The left arm of a small toy robot is hollow and splits into two halves. Please design the rear one; 300,000 are needed a year.

Measure from the shoulder axis and the joint plane, outboard along the raised arm and upward. The arm turns on a 7.2 mm pivot, in a body slot that leaves 4.2 mm behind the plane. A round cover of 10.1 mm radius sits behind the root.

The front half has two 4.6 mm posts, at 17.2 out, 0.8 up and at 37 out, 5.2 down. They stand 1 mm past the plane and take 2.3 × 8 mm screws with 4.4 mm heads from your side.

The hand's neck, 5.6 high and 8 deep, leaves at 46.45 out and 8.1 down, pointing 25.4° down. Inside the arm it ends in a flange 8 high, 10.4 deep and 1.5 thick, whose outer face lies 1.9 mm back from that point along the neck. Two 0.9 mm wires for its lamp enter at the root's inboard edge, 25° below level, and must survive a 41° swing. A child may push the hand with 20 N.

This half closes the arm, traps the hand and guides the wires. It is a visible shell, so I choose white ABS, injection moulded with a 1.5 mm wall and everything drawn along the screw axes.

Each screw passes through a 7.2 mm tube. The tube's mouth takes the front half's post for 1 mm, which aligns the halves and carries shear from the hand. The head bears 2.5 mm behind the plane, so an 8 mm screw has 6.5 mm of thread in the post. A 4.8 mm counterbore hides the head.

The root is a flat drum, 9.8 mm in radius and 3.9 mm deep, with 0.3 mm left to the body's slot. Its hole is 7.5 mm for the pivot.

A notch 4 mm wide, cut 2.6 mm into the drum's edge and 2.2 mm deep from the joint, lets both wires in close to the axis, where the swing moves them least. The wrist opening clears the neck by about 0.1 mm.

The part in FreeCAD (millimetres):

```python
"""Left arm rear. Drawn as a right arm from the shoulder axis and the joint plane, x outboard, y to the front, z up; then mirrored, so that outboard is -x in the result."""

import math
import FreeCAD as App
import Part
from FreeCAD import Vector

REAR = -1
WALL = 1.5
DRAFT = 1.0
BOSS_DRAFT = 0.8
FAR = 45  # beyond every shell, along y
CLEAR_D = 2.5
COUNTERBORE_D = 4.8
TUBE_D, POST_D = 7.2, 4.6
SPIGOT, SEAT = 1.0, 2.5  # the post enters the tube, and the head bears, this far behind the parting
ROOT_R, ROOT_HALF_T, PIVOT_PLAY = 9.8, 3.9, 0.3
CAP_R = 10.1
ARM_HALF_T, PAD_RISE = 8.1, 0.4
UPPER_ARM = [(10.3, -5.4, 1.5), (18, -8.4, 25), (26.6, -9, 1.2), (26.8, 8.2, 1.2), (18, 11.5, 40), (7.8, 12.9, 1.5)], [2, 2, 0.8, 4.2, 4.5, 1]
FOREARM = [(27.8, -9.6, 2), (35, -13.6, 18), (43.6, -14, 1.2), (49.3, -2.2, 1.2), (41, 6, 40), (28.2, 13.4, 3)], [2, 2, 0.8, 4, 4.5, 0.8]
ELBOW = [(23, -7.4, 1), (32, -7.4, 1), (32, 6.6, 1), (23, 6.6, 1)], [2, 0.5, 2.5, 0.5]
ARM_PADS = [[(13, -5, 1.2), (22.6, -6.9, 1.2), (22.8, 4, 1.2), (12.2, 6, 1.2)], [(31.8, -9.4, 1.2), (40.4, -11.6, 1.2), (43.2, -3.2, 1.2), (30.8, 4, 1.2)]]
ARM_CUFFS = [[(23.9, -9.4, 0.8), (27, -9.6, 0.8), (27.1, 2, 0.8), (24, 2, 0.8)], [(41, -14.4, 0.8), (43.8, -14.6, 0.8), (47.6, -6.6, 0.8), (44.9, -5.3, 0.8)]]
ARM_SCREWS = [(17.2, 0.8), (37, -5.2)]
WIRE_NOTCH_ANGLE = 205
WRIST, WRIST_ANGLE = (46.45, -8.1), -25.4
WRIST_NECK = (5.6, 8)


def slope(degrees):
    return math.tan(math.radians(degrees))


def rect(x0, x1, z0, z1):
    return [(x0, z0, 0), (x1, z0, 0), (x1, z1, 0), (x0, z1, 0)]


def corners(points, y, inset=0.0, shrink=None):
    """(before, corner, after, turn) at each (x, z, corner radius) of an outline at y; its sides move in by inset (one value, or one a side) and its radii by shrink."""
    count, spots = len(points), [Vector(p[0], y, p[1]) for p in points]
    ways = [(spots[(k + 1) % count] - spots[k]).normalize() for k in range(count)]
    hand = math.copysign(1, sum(a.x * b.z - a.z * b.x for a, b in zip(spots, spots[1:] + spots[:1])))
    inward = [Vector(-w.z, 0, w.x) * hand for w in ways]
    insets = inset if isinstance(inset, list) else [inset] * count
    shrink = inset if shrink is None else shrink
    turns = [math.atan2(ways[k].dot(inward[k - 1]), ways[k].dot(ways[k - 1])) for k in range(count)]
    moved = [spots[k] + inward[k] * insets[k] + ways[k] * ((insets[k - 1] - insets[k] * math.cos(t)) / math.sin(t)) for k, t in enumerate(turns)]
    lengths = [(moved[(k + 1) % count] - moved[k]).dot(ways[k]) for k in range(count)]
    assert min(lengths) > 0, "the inset swallows a side"
    radii = [max(p[2] - math.copysign(1, t) * shrink, 0.3) if p[2] else 0 for p, t in zip(points, turns)]
    reach = [r * math.tan(abs(t) / 2) for r, t in zip(radii, turns)]
    fit = [min(1, 0.94 * lengths[k] / (reach[k] + reach[(k + 1) % count] or 1e-9)) for k in range(count)]
    reach = [r * min(fit[k], fit[k - 1]) for k, r in enumerate(reach)]
    return [(p - ways[k - 1] * reach[k], p, p + ways[k] * reach[k], abs(turns[k])) for k, p in enumerate(moved)]


def outline(points, y, inset=0.0):
    spots = [corner for _, corner, _, _ in corners(points, y, inset)]
    return Part.makePolygon(spots + spots[:1])


def bezier_edge(poles):
    if len(poles) == 2:
        return Part.LineSegment(*poles).toShape()
    curve = Part.BezierCurve()
    curve.setPoles(list(poles))
    return curve.toShape()


def sculpted(contours):
    """A smooth solid through control contours, each a list of Bezier sides."""
    faces = [Part.Face(Part.Wire([bezier_edge(side) for side in contour])) for contour in (contours[0], contours[-1])]
    for sides in zip(*contours):
        surface = Part.BezierSurface()
        surface.increase(len(sides[0]) - 1, len(sides) - 1)
        for u, column in enumerate(zip(*sides), 1):
            for v, pole in enumerate(column, 1):
                surface.setPole(u, v, pole)
        faces.append(surface.toShape())
    skin = Part.makeCompound(faces)
    skin.sewShape()
    return Part.Solid(skin.Shells[0])


def slab(points, y0, y1, draft, grow=0.0):
    """An outline drawn from y0 to y1; it widens on the way by the draft."""
    return Part.makeLoft([outline(points, y0, -grow), outline(points, y1, -grow - abs(y1 - y0) * slope(draft))], True, True)


def post(at, y0, y1, d, draft=BOSS_DRAFT):
    """A round boss or hole at (x, z): d at y0, widening toward y1 by the draft."""
    length = abs(y1 - y0)
    x_dir, z_dir = Vector(0.6, 0, 0.8), Vector(0, math.copysign(1, y1 - y0), 0)
    cone = Part.makeCone(d / 2, d / 2 + length * slope(draft), length)
    cone.Placement = App.Placement(Vector(at[0], y0, at[1]), App.Rotation(x_dir, z_dir.cross(x_dir), z_dir, "ZXY"))
    return cone


def turned(profile, at=(0, 0)):
    """A profile of (radius, y) revolved about y at (x, z)."""
    section = Part.Face(Part.makePolygon([Vector(r, y, 0) for r, y in profile + profile[:1]]))
    solid = section.revolve(Vector(0, 0, 0), Vector(0, 1, 0), 360)
    return solid.rotated(Vector(0, 0, 0), Vector(0, 1, 0), 37).translated(Vector(at[0], 0, at[1]))


def pillow(shape, depth, side, wall=0.0, full=0.85, base=0.0):
    """A rounded body on an outline: each side rolls in by its own inset on the way up to depth. With wall: the room inside."""
    points, insets = shape
    high, contours = depth - wall - base, []
    for roll, rise in ((0, 0), (0, full), (1 - full, 0.98), (1, 1)):
        spots, sides = corners(points, side * (base + rise * high), [wall + e * roll + rise * high * slope(2) for e in insets], wall), []
        for (before, corner, after, turn), following in zip(spots, spots[1:] + spots[:1]):
            pull = 4 / 3 * math.tan(turn / 4) / math.tan(turn / 2)
            sides += [(before, before + (corner - before) * pull, after + (corner - after) * pull, after), (after, following[0])]
        contours.append(sides)
    return sculpted(contours)


def screw_tubes(places):
    return [post(at, 0, -FAR, TUBE_D) for at in places]


def screw_bores(places):
    """Socket for the post, clearance hole and counterbore of a rear shell."""
    bore, socket, clear = COUNTERBORE_D / 2, POST_D / 2 + 0.1, CLEAR_D / 2
    profile = [(0, 1), (socket + 0.1, 1), (socket, -SPIGOT), (clear, -SPIGOT), (clear, -SEAT), (bore, -SEAT), (bore + FAR * slope(BOSS_DRAFT), -FAR), (0, -FAR)]
    return [turned(profile, at) for at in places]


def limb_root(radius, half, link, side, wall):
    """The round root of a limb and the web that joins it to the limb."""
    return [post((0, 0), 0, side * (half - wall), 2 * (radius - wall), -DRAFT), slab(link, 0, side * (half - wall), -DRAFT, -wall)]


def arm_half(side, wall=0.0):
    half = pillow(UPPER_ARM, ARM_HALF_T, side, wall)
    half = half.cut(post((0, 0), -side, side * FAR, 2 * (CAP_R + 0.4 + wall), 2))  # clears the shoulder caps
    for body in (*limb_root(ROOT_R, ROOT_HALF_T, rect(0, 14, -4.2, 7), side, wall), pillow(ELBOW, ARM_HALF_T - 1.9, side, wall), pillow(FOREARM, ARM_HALF_T, side, wall)):
        half = half.fuse(body).removeSplitter()
    return half


def wrist_opening(side):
    high, wide = WRIST_NECK
    opening = slab(rect(-3, 20, -high / 2, high / 2), side * (wide / 2 + 0.1), -side, DRAFT, 0.1)
    return opening.rotated(Vector(0, 0, 0), Vector(0, 1, 0), -WRIST_ANGLE).translated(Vector(WRIST[0], 0, WRIST[1]))


def wire_notch():  # for the hand's wires
    notch = slab(rect(ROOT_R - 2.6, ROOT_R + 3, -2, 2), -2.2, 1, DRAFT)
    return notch.rotated(Vector(0, 0, 0), Vector(0, 1, 0), -WIRE_NOTCH_ANGLE)


def arm_shell(side, bosses):
    hub = TUBE_D + PIVOT_PLAY
    room = arm_half(side, WALL).cut([post((0, 0), 0, side * FAR, hub + 2.4), *bosses])
    shell = arm_half(side)
    for pad in ARM_PADS:
        shell = shell.fuse(pillow((pad, [0.7] * 4), ARM_HALF_T + PAD_RISE, side, base=ARM_HALF_T - 2.4)).removeSplitter()
    for cuff in ARM_CUFFS:
        shell = shell.fuse(pillow((cuff, [2, 0.4, 0.8, 0.4]), ARM_HALF_T + 0.4, side)).removeSplitter()
    shell = shell.cut(room)
    return shell.cut([post((0, 0), -side, side * FAR, hub), wrist_opening(side)])


def make_right_arm_rear():
    shell = arm_shell(REAR, screw_tubes(ARM_SCREWS))
    shell = shell.cut(screw_bores(ARM_SCREWS))
    return shell.cut(wire_notch()).removeSplitter()


piece = make_right_arm_rear()

result = piece.mirror(Vector(0, 0, 0), Vector(1, 0, 0))
Part.show(result)
```
